- Closes the lower end of a pneumatic cylinder and holds air at up to 0.7 MPa, which pushes it down with 563 N.
- Datum: the plane of its lower face, which rests on a retaining ring in a 34 mm recess.
- The recess ends in a step 1.1 mm above the datum. From there a lead-in narrows to the 32 mm bore, which is true from 3.1 mm up.
- The piston comes down to 6.8 mm. A bolt head in its centre, 8.5 mm across, comes down to 5.8 mm.
- Air enters through a 1.5 mm hole in the cylinder wall, centred at 7.5 mm, and must not be covered.
- It must come out for service.
- Needed: 1,500 a year.

The cap is turned from 6061-T6 bar and hard anodised. A flange 33.9 mm across and 1 mm thick lies between ring and step with 0.1 mm of play, so the ring always snaps in.

The plug is 31.9 mm across. Its groove lies from 3.1 to 5.1 mm, just past the lead-in, where the bore is true. A floor of 29.6 mm gives a depth of 1.2 mm, which squeezes a 1.5 mm O-ring by a fifth.

The total height is 6.4 mm. That stays 0.4 mm below the piston and under the lower edge of the air hole at 6.75 mm. The bolt head would strike a flat top, so a well 16 mm across and 3 mm deep takes it with 2.4 mm to spare. The top 0.5 mm is a nose 29 mm across.

For service the cap needs something to pull it by. A plain lower face, 5.5 mm inside the recess with 0.05 mm around it, would offer no grip, the O-ring holds it, and air let in behind it could shoot it out. So the lower face has two M3 threads, 4 mm deep in holes drilled 5 mm deep, opposite each other on a 23 mm circle. They stay blind, with 0.9 mm left above the drill's point, and once the ring is out, two screws draw the cap out straight. The threads are plugged while the cap is anodised, as the hard skin would tighten them.

The part in build123d (millimetres):

```python
"""Cap."""

from build123d import *

EDGE = 0.3  # edge break and lead-in of seats
BORE_D = 32
BORE_RAMP = 2
RECESS_D, RECESS_DEPTH = 34, 4  # H9 location for the host
CAP_RING_T = 1.5
CAP_SEAT_TOP = 6.6
GLAND_W = 2
GLAND_DEPTH = 1.2
CAP_Z = RECESS_DEPTH + CAP_RING_T
CAP_PLAY = 0.1
CAP_FLANGE_D, CAP_FLANGE_H = RECESS_D - CAP_PLAY, 1
CAP_PLUG_D, CAP_PLUG_TOP = BORE_D - CAP_PLAY, 5.9
CAP_GLAND_D, CAP_GLAND_Z = BORE_D - 2 * GLAND_DEPTH, CAP_SEAT_TOP + BORE_RAMP - CAP_Z  # beyond the ramp
CAP_NOSE_D, CAP_H = 29, 6.4
CAP_WELL_D, CAP_WELL_DEPTH = 16, 3
M3_D, M3_DRILL_D = 3, 2.5
SINK = 0.6  # a tapped hole's mouth is this much wider than its thread
DRAW_CIRCLE_D, DRAW_THREAD, DRAW_DRILL = 23, 4, 5  # two threads to draw the cap out by, plugged during anodising
DRAW_POINT = 0.455  # height of the drill's 140 degree point
UP = (Align.CENTER, Align.CENTER, Align.MIN)


def half_section(*corners):
    """Half the section of a round shape about Z, through (diameter, z) corners."""
    with BuildSketch(Plane.XZ) as section:
        Polygon(*[(d / 2, z) for d, z in corners], align=None)
    return section.sketch


def band(inner_d, outer_d, z, width):
    """The section of a ring or groove about Z."""
    return half_section((inner_d, z), (outer_d, z), (outer_d, z + width), (inner_d, z + width))


def rims(builder, *circles):
    """The round edges about Z at these (diameter, z)."""
    return [edge for edge in builder.edges().filter_by(GeomType.CIRCLE)
            if any(abs(2 * edge.radius - d) < 1e-4 and (edge.arc_center - Vector(0, 0, z)).length < 1e-4 for d, z in circles)]


# The room of one draw thread, which runs up from the lower face
with BuildPart() as draw_hole:
    revolve(half_section(
        (0, 0), (M3_D + SINK, 0), (M3_D, SINK / 2), (M3_D, DRAW_THREAD), (M3_DRILL_D, DRAW_THREAD),
        (M3_DRILL_D, DRAW_DRILL), (0, DRAW_DRILL + DRAW_POINT)), Axis.Z)

with BuildPart() as cap:
    Cylinder(CAP_FLANGE_D / 2, CAP_FLANGE_H, align=UP)
    Cylinder(CAP_PLUG_D / 2, CAP_PLUG_TOP, align=UP)
    Cylinder(CAP_NOSE_D / 2, CAP_H, align=UP)
    revolve(band(CAP_GLAND_D, BORE_D, CAP_GLAND_Z, GLAND_W), Axis.Z, mode=Mode.SUBTRACT)
    with Locations((0, 0, CAP_H)):
        Hole(CAP_WELL_D / 2, CAP_WELL_DEPTH)
    chamfer(rims(cap, (CAP_FLANGE_D, 0), (CAP_PLUG_D, CAP_PLUG_TOP), (CAP_NOSE_D, CAP_H), (CAP_WELL_D, CAP_H)), EDGE)
    with Locations((-DRAW_CIRCLE_D / 2, 0, 0), (DRAW_CIRCLE_D / 2, 0, 0)):
        add(draw_hole.part, mode=Mode.SUBTRACT)

result = cap.part
```
